Ten thousand of these are needed a year, two for each vacuum elbow, to join a 304 stainless tube to a KF25 line. Take the sealing face as datum. A centering ring enters it with a lip 26 mm across and 2 mm long, in a standard recess 26.2 mm across and 2.5 mm deep, and an O-ring of 5 mm cord seals on the face around it. A clamp with 15 degree flanks grips a rim 40 mm across and 3.0 mm thick; it needs room to 8 mm behind the face and a neck of 28 mm at most. The tube's square end lies 11.9 mm behind the face on the same axis, 25.4 mm outside and 22.8 mm inside, narrowing to 22.0 mm within 1.3 mm. The joint carries 5 N m and 1 bar from outside, must trap no gas, and is opened and wiped often.

Every working surface is round about one axis, so the part is turned from bar. It is 304, which welds to the tube without filler and gives a hard, bare sealing face.

The neck copies the tube at 25.4 mm outside and ends 11.9 mm behind the face. That puts the weld 3.9 mm beyond the clamp's room and keeps its heat off the face. The 22.0 mm bore opens to 22.8 mm at the weld on a 2.3 mm radius, so both sides of the butt have a 1.3 mm land and no step. Neck, cone and bores are cut in one chucking, the face and recess in a second.

A 0.8 mm radius joins cone and neck inside 28 mm diameter, clear of the clamp. The recess corner has a 0.3 mm radius, which the ring's lip clears because it stops 0.5 mm short of the floor. Edge breaks of 0.1 and 0.2 mm leave a sealing flat from 26.4 to 39.6 mm.

The model, in FreeCAD:

```python
"""Flange. A KF25 weld-neck flange: sealing face on z = 0, neck toward +Z."""

import FreeCAD as App
import Part
from FreeCAD import Vector
from math import radians, tan

LEG = 50  # axis of one port to the face of the other
TUBE_D = 25.4
WALL = 1.7
BORE_D = TUBE_D - 2 * WALL
BEND_R = 38.1  # centre line, 1.5 diameters
WELD_LAND = 1.3  # the bend's thinnest wall, so that the butt has no step
WELD_BORE_D = TUBE_D - 2 * WELD_LAND
RUN_OUT_R = 2.3  # from the weld bore back to the bore
FLANGE_D = 40
FLANGE_LENGTH = LEG - BEND_R  # sealing face to weld
RIM = 3  # thickness at the outside diameter
CONE_ANGLE = 15  # takes the KF25 clamp
RECESS_D = 26.2  # takes the KF25 centering ring
RECESS_DEPTH = 2.5
CONE_TOP = RIM + (FLANGE_D - TUBE_D) / 2 * tan(radians(CONE_ANGLE))
NECK_FILLET = 0.8
RECESS_FILLET = 0.3
RIM_BREAK = 0.2
BORE_BREAK = 0.1  # at the mouths of recess and bore


def ring_edges(shape, diameter):
    """The circular edges of that diameter, lowest first."""
    circles = [edge for edge in shape.Edges if isinstance(edge.Curve, Part.Circle)]
    rings = [edge for edge in circles if abs(2 * edge.Curve.Radius - diameter) < 0.01]
    return sorted(rings, key=lambda edge: edge.CenterOfMass.z)


profile = [(RECESS_D / 2, 0), (FLANGE_D / 2, 0), (FLANGE_D / 2, RIM), (TUBE_D / 2, CONE_TOP),
           (TUBE_D / 2, FLANGE_LENGTH), (BORE_D / 2, FLANGE_LENGTH),
           (BORE_D / 2, RECESS_DEPTH), (RECESS_D / 2, RECESS_DEPTH)]
points = [Vector(x, 0, z) for x, z in profile]
face = Part.Face(Part.makePolygon(points + points[:1]))
flange = face.revolve(Vector(0, 0, 0), Vector(0, 0, 1), 360)

flange = flange.makeFillet(NECK_FILLET, [ring_edges(flange, TUBE_D)[0]])
flange = flange.makeFillet(RECESS_FILLET, [ring_edges(flange, RECESS_D)[-1]])
flange = flange.makeChamfer(BORE_BREAK, [ring_edges(flange, d)[0] for d in (RECESS_D, BORE_D)])
flange = flange.makeChamfer(RIM_BREAK, ring_edges(flange, FLANGE_D))
flange = flange.cut(Part.makeTorus(WELD_BORE_D / 2 - RUN_OUT_R, RUN_OUT_R, Vector(0, 0, FLANGE_LENGTH)))

result = flange
Part.show(result)
```
